This link joins the shoulder and elbow of a handling robot. Origin on the shoulder axis, x forward, y along the axis, z up; the elbow axis is parallel, at z = 870 mm.

The shoulder reducer's output face is at y = 178: pilot 280, fifteen M16 on 112 radius. The elbow reducer's is at y = 166: pilot 164, twelve M10 on 64 radius. Both reducers lie towards y = 0, with flanges 370 and 240 across. A 37 mm cable bundle enters on the shoulder axis from high y, climbs inside the link and leaves through the elbow reducer's hollow.

Two buffers on the turret, at 208 radius and y = 68 to 128, have their faces at 216° and 274° from x towards z. The link must meet them 93° back and 138° forward of upright.

Peak torques are 7,000 N m at the shoulder and 2,690 at the elbow, in spray. We need 1,500 a year; only our router has the travel.

Stiffness decides here, not strength. A closed box 150 to 190 mm wide and 113 deep, with walls of about 9, sees just under 40 MPa at 7,000 N m. I choose ductile iron because aluminium would bend more than twice as far in the same section.

The box is also the cable duct, so it is sand-cast round one core that comes out through two round openings at high y. They are about 255 and 153 mm across, just enough to reach the reducer bolts. The bolt heads bear on floors 22 and 20 mm thick, and flat covers close the openings.

The reducer pilots sit 9 and 7 mm deep in milled seats. Everything that locates lies on two opposite sides, so the router needs only two set-ups; the rest is drilled in a jig.

A cast skirt of 215 radius, from 52° to 123°, reaches over the shoulder reducer. Its ends meet the buffers at 93° and 138°. Behind the skirt's rear end the casting is relieved to y = 132 from 185 radius outwards, which passes the buffer with 4 mm to spare. Without the relief the back stop would come 2.6° early: the box's rear edge, at y = 119 to 128, would touch the buffer's corner at about 90.4°.

The boss for the lifting eye, on top of the elbow end, keeps its 1.1° of casting draft, on which the eye's 30 mm collar would bear on one edge and stand 0.6 mm open at the other. So it is spot-faced 32 mm across and 2 mm deep, square to the thread. That leaves 22 mm of thread for the eye's 20.5 mm shank.

The model, in CadQuery:

```python
"""Lower arm."""

import math
import cadquery as cq


def polar(radius, angle, centre=(0, 0)):
    return (centre[0] + radius * math.cos(math.radians(angle)), centre[1] + radius * math.sin(math.radians(angle)))


def ring(radius, count, start=0, centre=(0, 0)):
    return [polar(radius, start + 360 * k / count, centre) for k in range(count)]


def grid(us, vs):
    return [(u, v) for u in us for v in vs]


def oblong(u0, u1, v0, v1, r):
    return [(u0, v0, r), (u1, v0, r), (u1, v1, r), (u0, v1, r)]


class Reducer:
    def __init__(self, level, carrier, body, out_bolts, pin, out_pin, way):
        self.level, self.carrier, self.body = level, carrier, body
        self.out_bolts, self.pin, self.out_pin, self.way = out_bolts, pin, out_pin, way


class Seat:
    def __init__(self, way, top, floor, d, points=((0, 0),), lead=0):  # with a lead-in it is an H7 fit
        self.way, self.top, self.floor, self.d, self.points, self.lead = way, top, floor, d, points, lead


class Holes:
    def __init__(self, way, level, points, d, depth, kind="through", head=None, pitch=None):
        self.way, self.level, self.points, self.d, self.depth = way, level, points, d, depth
        self.kind, self.head, self.pitch = kind, head, pitch


PITCH = {3: 0.5, 4: 0.7, 5: 0.8, 6: 1, 8: 1.25, 10: 1.5, 12: 1.75, 16: 2}
DOWEL = {6: 12, 8: 20}  # diameter: length
DRILL_POINT = math.tan(math.radians(20))
EASE = 0.12  # the play of large milled seats, which only carry


def shifted(points, centre):
    return [(centre[0] + u, centre[1] + v) for u, v in points]


def pin_hole(way, level, d, spot, centre=(0, 0)):
    """For the dowel that clocks a flange; the mating face has a radial slot, so that its pilot alone centres it."""
    return Holes(way, level, shifted([spot], centre), d, DOWEL[d] / 2 + 1, "jig ream")


def zero_hole(way, level, spot):
    """Each joint has one on either link. They line up at the axis's zero, and take the two pins of the mastering gauge."""
    return Holes(way, level, [spot], 5, 5, "jig ream")


def grease_port(way, level, spot, d, depth):
    """A thread for an M10x1 plug, and the drilling that leads on from it."""
    return [Holes(way, level, [spot], 10, 10, "tap", pitch=1), Holes(way, level, [spot], d, depth)]


ARM_LENGTH = 870
HEAD = (0, ARM_LENGTH)
J2 = Reducer(level=178, carrier=280, body=320, out_bolts=[polar(112, group + 17 * k) for group in (30, 150, 270) for k in range(-2, 3)],
             pin=8, out_pin=(112, 210), way=(112, 330))
J3 = Reducer(level=166, carrier=164, body=190, out_bolts=ring(64, 12, 15), pin=8, out_pin=(64, 180), way=(64, 0))
GREASE_WAY = 8
CLAMP_SCREWS = grid((-30, 30), (0,))
ARM_BACK, ARM_PARTING, ARM_WALL, ARM_LID = 250, 228, 9, 252
ARM_ROWS = [(20, -140, 112, 150, -146, 124), (120, -124, 100, 118, -130, 112), (205, -100, 84, 120, -110, 102), (255, -87, 80, 131, -104, 99), (310, -75, 78, 137, -98, 96),
            (690, -75, 77, 137, -93, 93), (780, -100, 84, 139, -112, 102), (860, -104, 100, 152, -114, 112)]
ARM_ROOM_ROWS = [(100, -90, 80, 207), (178, -90, 78, 200), (192, -88, 74, 134), (310, -67, 69, 146), (690, -67, 68, 146), (725, -76, 71, 148), (770, -84, 74, 191), (830, -88, 84, 191)]
HUB_R, HEAD_R, HUB_FLOOR, HEAD_FLOOR, HUB_MOUTH, HEAD_MOUTH = 175, 125, 200, 186, 128, 77
ARM_SKIRT_R, ARM_SKIRT_Y, ARM_SKIRT_REAR, ARM_SKIRT_FRONT = 215, 80, -33, 38
ARM_LUG = [(78, [(74, 292, 5), (88, 184, 5), (107, 174, 5), (122, 292, 5)]), (ARM_PARTING, [(52, 298, 8), (52, 180, 8), (120, 160, 8), (134, 298, 8)])]
ELBOW_LUG = [(120, [(-102, 800, 2), (-84, 738, 2), (-70, 760, 2)]), (165, [(-112, 835, 4), (-80, 668, 4), (-50, 770, 4)]), (ARM_PARTING, [(-113.5, 838, 4), (-81, 662, 4), (-48, 770, 4)])]
HUB_LID_SCREWS, HEAD_LID_SCREWS = ring(138, 6), ring(87, 6)
HUB_SADDLE = (0, 64)
HEAD_SADDLE = (0, ARM_LENGTH - 55)
ARM_EARTH = (0, -72)
J3_LINER_FLANGE = 64
J3_PIPE_FLANGE = 72
ARM_EYE = Holes("+Z", ARM_LENGTH + HEAD_R + 1, [(0, 176)], 12, 24, "tap", (32, 2))  # the arm hangs upright from a DIN 580 eye while it is fitted; the spot face seats its collar
HUB_PLUGS = ring(42, 4, 45)  # the hub's tooling holes open into the grease, and are plugged
ARM_TOOLING_HOLES, ARM_RECESS = HUB_PLUGS + ring(42.5, 4, 45, HEAD), 54
J3_OUT_BOLTS, HEAD_RECESS = shifted(J3.out_bolts, HEAD), J3.level - 7
ARM_PINS = [pin_hole("-Y", J2.level, J2.pin, polar(*J2.out_pin)), pin_hole("-Y", J3.level, J3.pin, polar(*J3.out_pin), HEAD)]
J2_PORT_AT = cq.Location((0, 0, 0), (0, 1, 0), -J2.way[1])
J2_PORT = grease_port("+X", HUB_R - 1.5, (189, 0), GREASE_WAY, HUB_R - J2.way[0] - 2.5)
J3_PORT = grease_port("+X", HEAD_R - 1.5, (176, ARM_LENGTH), GREASE_WAY, HEAD_R - J3.way[0] - 2.5)
ARM_CUTS = [Seat("+Y", ARM_LID + 6, ARM_LID, 360), Seat("+Y", ARM_LID + 6, ARM_LID, 260, [HEAD]),
            Seat("+Y", HUB_FLOOR + 8, HUB_FLOOR, 2 * HUB_MOUTH - 2), Seat("+Y", HEAD_FLOOR + 8, HEAD_FLOOR, 2 * HEAD_MOUTH - 2, [HEAD]),
            Seat("-Y", 169, J2.level, J2.carrier + EASE, lead=1),
            Seat("-Y", HEAD_RECESS, J3.level, J3.carrier, [HEAD], 1), Seat("-Y", J3.level, J3.level + 5, J3_PIPE_FLANGE, [HEAD], 0.5), Seat("-Y", J3.level + 5, HEAD_FLOOR + 1, J3_LINER_FLANGE + 2, [HEAD])]
ARM_LID_SCREWS = HUB_LID_SCREWS + shifted(HEAD_LID_SCREWS, HEAD)
ARM_HOLES = [Holes("+Y", ARM_LID, ARM_LID_SCREWS, 6, 16, "tap through"), Holes("-Y", J2.level, J2.out_bolts, 17.5, HUB_FLOOR - J2.level),
             Holes("+Y", HUB_FLOOR - 2, HUB_PLUGS, 10, 19, "tap through", pitch=1), Holes("+Y", HUB_FLOOR, [*shifted(CLAMP_SCREWS, HUB_SADDLE), ARM_EARTH], 6, 12, "tap"),
             Holes("-Y", J3.level, J3_OUT_BOLTS, 11, HEAD_FLOOR - J3.level), Holes("+Y", HEAD_FLOOR, shifted(CLAMP_SCREWS, HEAD_SADDLE), 6, 12, "tap"), *ARM_PINS,
             Holes("-Y", J2.level, [polar(*J2.way)], 10, 15, "jig"), Holes("-Y", J3.level, [polar(*J3.way, HEAD)], 10, 14, "jig"), *J3_PORT, ARM_EYE,
             zero_hole("+Z", ARM_SKIRT_R + 0.3, (0, 95)), zero_hole("+X", HEAD_R - 1.8, (159, ARM_LENGTH))]
ARM_JIG_CUTS = [Holes("+Y", HUB_FLOOR, ARM_TOOLING_HOLES[:4], 9, 22), Holes("+Y", HEAD_FLOOR, ARM_TOOLING_HOLES[4:], 9, 20)]
FLOOR = cq.Location()
WAYS = {"+X": (1, 0, 0), "+Y": (0, 1, 0), "-Y": (0, -1, 0), "+Z": (0, 0, 1)}


def at(way, level, u=0, v=0):
    """A place whose z looks along way."""
    origin = {"X": (level, u, v), "Y": (u, level, v), "Z": (u, v, level)}[way[1]]
    return cq.Location(cq.Plane(origin, (0, 1, 0) if way[1] == "X" else (1, 0, 0), WAYS[way]))


def rounded(corners, inset=0, least=1):
    """Start, middle and end of the arc at each corner (u, v, radius) of a polygon, drawn inset further in."""
    pts = [cq.Vector(c[0], c[1], 0) for c in corners]
    sense = math.copysign(1, sum(a.cross(b).z for a, b in zip(pts, pts[1:] + pts[:1])))
    arcs = []
    for k, corner in enumerate(corners):
        a, b = (pts[k] - pts[k - 1]).normalized(), (pts[(k + 1) % len(pts)] - pts[k]).normalized()
        na, nb = cq.Vector(-a.y, a.x, 0) * sense, cq.Vector(-b.y, b.x, 0) * sense
        tip, bend = pts[k] + (na + nb) * (inset / (1 + na.dot(nb))), math.atan2(a.cross(b).z, a.dot(b))
        if len(corner) < 3 or not corner[2]:
            arcs.append([(tip.x, tip.y)])
            continue
        r = max(corner[2] - inset * math.copysign(1, bend * sense), least)
        reach = r * math.tan(abs(bend) / 2)
        arc = [tip - a * reach, tip + (b - a).normalized() * (r / math.cos(bend / 2) - r), tip + b * reach]
        arcs.append([(p.x, p.y) for p in arc])
    return arcs


def sketch(plane, corners, inset=0):
    """A closed outline with rounded corners on a workplane."""
    arcs = rounded(corners, inset)
    outline = plane.moveTo(*arcs[0][0])
    for k, arc in enumerate(arcs):
        if k:
            outline = outline.lineTo(*arc[0])
        if len(arc) == 3:
            outline = outline.threePointArc(arc[1], arc[2])
    return outline.close()


def across(y):
    return cq.Workplane("XZ", origin=(0, y, 0))


def loft(sections):
    faces = [cq.Face.makeFromWires(section.val()) for section in sections]
    return cq.Workplane(obj=cq.Solid.makeLoft([face.outerWire() for face in faces], True))


def drafted(corners, levels):
    """An outline lofted through (level, inset)."""
    return loft([sketch(across(level), corners, inset) for level, inset in levels])


def turned(profile, centre=(0, 0)):
    """A profile of (radius, level, corner radius) revolved about an axis."""
    plane = cq.Workplane("XY", origin=(centre[0], 0, centre[1]))
    return sketch(plane, profile).revolve(360, (0, 0, 0), (0, 1, 0))


def hole_profile(holes):
    r, depth = holes.d / 2, holes.depth
    top = [(0, 10), (holes.head[0] / 2, 10), (holes.head[0] / 2, -holes.head[1]), (r, -holes.head[1])] if holes.head else [(0, 0.5), (r, 0.5)]
    if "through" in holes.kind:
        return top + [(r, -depth - 0.5), (0, -depth - 0.5)]
    if "jig" in holes.kind:
        return top + [(r, -depth), (0, -depth - 0.6 * r)]
    pitch = holes.pitch or PITCH[holes.d]
    core, drilled = r - pitch / 2, depth + 2 * pitch
    return top + [(r, -depth), (core, -depth), (core, -drilled), (0, -drilled - core * DRILL_POINT)]


def cutters(cut, frame=FLOOR):
    """The solids that a machined feature takes away."""
    if isinstance(cut, Seat):
        r, h, level = cut.d / 2, abs(cut.top - cut.floor), cut.floor
        mouth = [(r, h - cut.lead), (r + cut.lead, h)] if cut.lead else [(r, h)]
        profile = [(0, 0), (r, 0), *mouth, (0, h)]
    else:
        profile, level = hole_profile(cut), cut.level
    tool = cq.Workplane("XZ").polyline(profile).close().revolve(360, (0, 0, 0), (0, 1, 0)).val()
    return cq.Workplane().newObject([tool.moved(frame * at(cut.way, level, *p)) for p in cut.points])


def arm_section(z, rear, front, y, back_rear, back_front):
    return sketch(cq.Workplane("XY", origin=(0, 0, z)),
                  [(rear, y, 16), (front, y, 16), (back_front, ARM_BACK, ARM_BACK - ARM_PARTING), (back_rear, ARM_BACK, ARM_BACK - ARM_PARTING)])


def room_section(z, rear, front, y):
    back = ARM_BACK - ARM_WALL
    return sketch(cq.Workplane("XY", origin=(0, 0, z)),
                  [(rear, y, 8), (front, y, 8), (max(front + 2, 83), back, 13), (min(rear - 2, -83), back, 13)])


def cast_seat(reducer, face):
    """A carrier's seat with its machining stock, relieved in the middle."""
    r, y = reducer.carrier / 2 - 3, reducer.level
    return [(r, face), (r - 1, y - 3), (ARM_RECESS + 1, y - 3), (ARM_RECESS, y + 1), (0, y + 1)]


def arm_form():
    top = ARM_LID + 3
    ends = [(0, 0), polar(300, 90 - ARM_SKIRT_FRONT), polar(300, 90 - ARM_SKIRT_REAR)]
    skirt = turned([(150, ARM_SKIRT_Y), (ARM_SKIRT_R, ARM_SKIRT_Y, 8), (ARM_SKIRT_R + 3, ARM_PARTING), (150, ARM_PARTING + 14)])
    skirt = skirt.intersect(drafted(ends, [(70, 0), (ARM_PARTING, -3), (ARM_BACK, -2)]))
    return (
        loft([arm_section(*row) for row in ARM_ROWS])
        .cut(drafted([polar(186, 121), polar(240, 121), polar(240, 133), polar(186, 133)], [(100, -1), (132, 0)]))  # room for the back buffer behind the skirt, which is added after it
        .union(skirt)
        .union(loft([sketch(across(y), corners) for y, corners in ARM_LUG]))
        .union(loft([sketch(across(y), corners) for y, corners in ELBOW_LUG]))
        .union(turned([(0, 169), (HUB_R - 2, 169, 3), (HUB_R, top, top - ARM_PARTING), (0, top)]))
        .union(turned([(0, 150), (HEAD_R - 2, 150, 3), (HEAD_R, top, top - ARM_PARTING), (0, top)], HEAD))
        .union(drafted(oblong(-20, 20, ARM_EYE.level - 14, ARM_EYE.level + 1, 3), [(157, 1.4), (ARM_PARTING, 0)]))
        .cut(turned([(0, 60), (196, 60), (192, 116, 3), (168, 116), (166, 169), *cast_seat(J2, 169)]))  # room for the J2 reducer
        .cut(turned([(0, 100), (128, 100), (123.5, 150), (J3.body / 2 + 4, 150), (J3.body / 2 + 3, HEAD_RECESS), *cast_seat(J3, HEAD_RECESS)], HEAD))  # room for the J3 reducer
        .cut(drafted(oblong(-135, -60, 783, 850, 4), [(100, -2), (150, 0)]))  # the lug ends blunt
    )


def arm_core():
    back = ARM_BACK - ARM_WALL
    core = loft([room_section(*row) for row in ARM_ROOM_ROWS])
    for centre, floor, r, mouth in (((0, 0), HUB_FLOOR + 3, HUB_R - 16, HUB_MOUTH), (HEAD, HEAD_FLOOR + 3, HEAD_R - 16, HEAD_MOUTH)):
        core = core.union(turned([(0, floor - 5), (ARM_RECESS - 1, floor - 5), (ARM_RECESS + 1, floor), (r, floor, 8), (r, back - 3, 14), (mouth, back - 3), (mouth - 1, back + 50), (0, back + 50)], centre))
    return core


arm = arm_form().cut(arm_core())
arm = arm.cut(sketch(across(200), oblong(-45, 45, -200, 3 - HUB_R, 11)).extrude(-50))

# Faces, seats and holes, in their order.
for cut in ARM_CUTS + ARM_HOLES + ARM_JIG_CUTS:
    arm = arm.cut(cutters(cut))
for cut in J2_PORT:
    arm = arm.cut(cutters(cut, J2_PORT_AT))

result = arm
```
